At the corners of a moving truss, 4 mm spring-steel wires stand in flat aluminium plates. At twelve places a year the wire must be locked so that it can't turn in its plate, yet come free with a hex key.

All sizes are from the plate face on the side of the wire's bend. The plate is 4 or 5 mm thick, with a 7 mm reamed hole. The wire has a flat, 1.6 mm from its centre and 5 mm long, centred 3 mm out from that face. At the tightest place the wire's bend begins 8 mm out. On the far side the wire ends at 23 mm, and a 5 mm set collar must still fit on it. The nearest neighbouring wire is 26 mm away.

The worst load is 115 N across the wire, acting 60 mm out from the plate. Indoors.

The load tries to tip the wire. In a bare 5 mm plate it would press with 115 x 65 / 5 = 1,500 N at the edge. A bush 20 mm long cuts that to 115 x 74 / 20 = 430 N, so length matters most: 6 mm of head on the bend's side and 14 mm of shank. Both leave room for the bend and the collar.

The head carries an M4 thread right across it, 3 mm from the plate and so over the wire's flat. At 12 mm diameter it gives the set screw almost 4 mm of wall. I turn the bush from 303 stainless, which holds that thread better than brass and needs no plating.

The shank is 7.03 mm over its first 5 mm, a press fit in the plate, and 6.8 mm beyond, so it enters freely and presses only where it must. The bore is reamed to 4.1 mm.

The part in FreeCAD (millimetres):

```python
"""Key bush."""

import FreeCAD as App
import Part
from FreeCAD import Vector

LEAD_IN = 0.4
WIRE_BORE = 4.1
NODE_T = 5
NODE_BUSH_D = 7
NODE_BUSH_L = 20
NODE_BUSH_HEAD_L = 6
NODE_BUSH_FIT = 0.03
KEY_BUSH_HEAD_D = 12


def half_section(points):
    """The face of a turned piece from its (radius, z) corners."""
    corners = [Vector(r, 0, z) for r, z in points]
    return Part.Face(Part.makePolygon(corners + corners[:1]))


NODE_BUSH = [
    (NODE_BUSH_D / 2 - 0.1, NODE_BUSH_L - NODE_BUSH_HEAD_L),
    (NODE_BUSH_D / 2 - 0.1, NODE_T + 1),
    ((NODE_BUSH_D + NODE_BUSH_FIT) / 2, NODE_T),
    ((NODE_BUSH_D + NODE_BUSH_FIT) / 2, 0),
]
head_d = KEY_BUSH_HEAD_D
tapped = True

section = half_section([
    (WIRE_BORE / 2, NODE_BUSH[0][1]),
    *NODE_BUSH,
    (head_d / 2, 0),
    (head_d / 2, -NODE_BUSH_HEAD_L),
    # the lead-in at the mouth of the bore
    (WIRE_BORE / 2 + LEAD_IN, -NODE_BUSH_HEAD_L),
    (WIRE_BORE / 2, -NODE_BUSH_HEAD_L + LEAD_IN),
])
bush = section.revolve(Vector(0, 0, 0), Vector(0, 0, 1), 360)
if tapped:
    hole = Part.makeCylinder(2, head_d + 2, Vector(0, -head_d / 2 - 1, -NODE_BUSH_HEAD_L / 2), Vector(0, 1, 0))
    bush = bush.cut(hole)

result = bush
Part.show(result)
```
